- Journal for the swinging joints of a boat's steering and reversing gear, outside in salt water. Eight per boat, 80 a year.
- An M8 bolt clamps it endwise against a flat face with 7.5 kN.
- Round it swings an arm, 10 mm thick, with a plastic bush: bore 14 mm, 11.5 mm long with its flange. Pressing in narrows that bore by about 0.1 mm.
- The arm needs 0.25 mm of end play on each side and must not slip off.
- Side load: up to 2.1 kN, at the bush's middle.
- Slow swings through less than a turn, no greasing.

A bolt's thread makes a poor journal, so the sleeve carries the arm and the bolt only clamps. It is turned from 316 bar, with journal and bore in one chucking so that they run true, and passivated.

The journal is 13.8 mm, which leaves about 0.1 mm to run in once the bush is pressed in. It is 12 mm long: 11.5 of bush and 0.25 at each end. A head of 20 x 2 mm keeps the arm on.

At the chamfered foot, 13.2 mm outside and 8.4 inside, the clamp presses with 7,500/81 = 92 MPa. The side load bends it with 2,100 x 6/189 = 67 MPa. The foot therefore stays shut, and the bolt is spared the bending. Friction alone holds only about 1.1 kN sideways; beyond that the sleeve can settle 0.2 mm onto the bolt. Pressure on the bush is 13 MPa.

The model, in CadQuery:

```python
"""Pivot sleeve. Its bolt clamps it endwise with 7.5 kN, so that the sleeve and not the thread takes the bending."""

import cadquery as cq

BUSH_BORE = 14
PIVOT_L, PIVOT_PLAY, PIVOT_HEAD, PIVOT_HOLE = 12, 0.2, (20, 2), 8.4  # a steel sleeve on an M8 bolt; pressing the bush in takes half of the play

R_PIVOT, PIVOT_TOP = (BUSH_BORE - PIVOT_PLAY) / 2, PIVOT_L + PIVOT_HEAD[1]
PIVOT_OUT = [(R_PIVOT - 0.3, 0), (R_PIVOT, 0.3), (R_PIVOT, PIVOT_L), (PIVOT_HEAD[0] / 2, PIVOT_L), (PIVOT_HEAD[0] / 2, PIVOT_TOP)]

sleeve = (
    cq.Workplane("XZ")
    .polyline([*PIVOT_OUT, (PIVOT_HOLE / 2, PIVOT_TOP), (PIVOT_HOLE / 2, 0)])
    .close()
    .revolve(360, (0, 0), (0, 1))
)

result = sleeve
```
